In a small air gripper, a piston rod pushes a wedge between two fingers. The rod needs a bearing where it leaves the body, and the return spring needs a seat.

Measured upward from the body's lower face, on the rod's axis:

- The aluminium body has a 16 mm reamed bore, open at the bottom.
- The rod is brass, 7.94 mm thick, and slides 13 mm.
- The piston's head comes down to 22 mm. The spring under it is 14.5 mm across, needs at least 16 mm of height and pushes down with up to 28 N.
- A 2 mm vent at 10 mm must stay open.
- The wedge rises to the lower face, so nothing may stand out below it.
- If only one finger meets the sprue, the rod presses sideways on the bearing with up to 460 N.
- No regular greasing. 500 a year.

A plain ring of phosphor bronze serves as bearing and spring seat in one. It is turned and reamed from bar to 8 mm inside, which gives the rod 0.06 mm of play.

The length is a compromise. The spring allows at most 6 mm, while the sideways load wants more. At 5 mm the pressure is 460 / (8 × 5) = 11.5 MPa in the one-finger case, modest for bronze at this slow slide. The spring keeps 17 mm, and the vent's edge stays 4 mm above the ring.

The outside is 16.04 mm, a press fit in the 16 mm bore. That holds 28 N of spring force without a circlip. A 0.5 mm chamfer on the upper outer edge leads it in from below. The lower end is flat and finishes flush with the body, where the wedge comes up to it.

The part in CadQuery (millimetres):

```python
"""Rod guide."""

import cadquery as cq

GRIP_BORE = 16
GUIDE = (8, GRIP_BORE + 0.04, 5)

result = (
    cq.Workplane("XY")
    .circle(GUIDE[1] / 2)
    .circle(GUIDE[0] / 2)
    .extrude(GUIDE[2])
    .faces(">Z")
    .edges(cq.selectors.RadiusNthSelector(-1))
    .chamfer(0.5)
)
```
